A test robot carries barbell plates and a payload on a cross bar above its waist, and its safety rope is anchored in the bar's middle. Datum: the bar's middle.
- A nylon carrier holds it from −76 to +76 mm in a 42.3 mm bore.
- On each side follow two plates, together 46 mm thick, on bushes of 42.3 mm bore, then a 10 mm wide clamping nut, M42 x 1.5.
- The plates must come off by hand at either end.
- Beyond the nuts, 60 mm or more must stay free for strapping on a payload of 25 kg, half at each end. Reckon with three times the weight.
- Two rope anchors enter at the middle, 90° apart, through sleeves 16 mm across. They screw into a nut 35.7 mm across that slides in from one end.
- Overall length under 550 mm. Weight up here counts against the robot. Visible, handled daily. Two a year.

The sliding nut asks for a bar that is hollow from end to end, so the bore is 36 mm. Outside, the middle is 42 mm for carrier, bushes and thread. Past 134 mm it drops to 40 mm, so the clamping nuts slide over the ends and only engage where they work.

At 420 mm long, 78 mm stay free on each side. When the rope catches, 368 N at each end bends the middle with 368 × 0.21 = 77 N·m. The anchor holes leave a section modulus of about 1,700 mm³ there, so the payload's part of the stress is about 45 MPa. Steel would bring nothing but weight: in 7075-T6 the bar comes to some 0.4 kg, in steel to over 1 kg.

It is turned, then two 16.5 mm holes are drilled at the middle, square to each other, for the anchor sleeves. Black anodising protects the surface against the plates and daily handling.

CAD program (CadQuery, mm):

```python
"""Ballast bar."""

import cadquery as cq

BAR_D = 40
BAR_BORE = 36
BAR_LEN = 420
BAR_THREAD = 42
BAR_THREAD_X = (118, 134)
EYE_SLEEVE = (8.4, 16, 20)  # each eye bolt is tightened on steel, down to a flat of the barrel nut

end, shoulder = BAR_LEN / 2, BAR_THREAD_X[1]
half = [
    (BAR_THREAD / 2, shoulder - 1),
    (BAR_D / 2, shoulder),
    (BAR_D / 2, end - 1),
    (BAR_D / 2 - 1, end),
    (BAR_BORE / 2, end),
]
part = (
    cq.Workplane("XZ")
    .polyline(half + [(r, -z) for r, z in half[::-1]])
    .close()
    .revolve(360, (0, 0, 0), (0, 1, 0))
)

hole_d = EYE_SLEEVE[1] + 0.5
part = part.cut(cq.Workplane("YZ", origin=(10, 0, 0)).circle(hole_d / 2).extrude(BAR_THREAD / 2))
part = part.cut(cq.Workplane("XZ", origin=(0, 10, 0)).circle(hole_d / 2).extrude(-BAR_THREAD / 2))

result = part
```
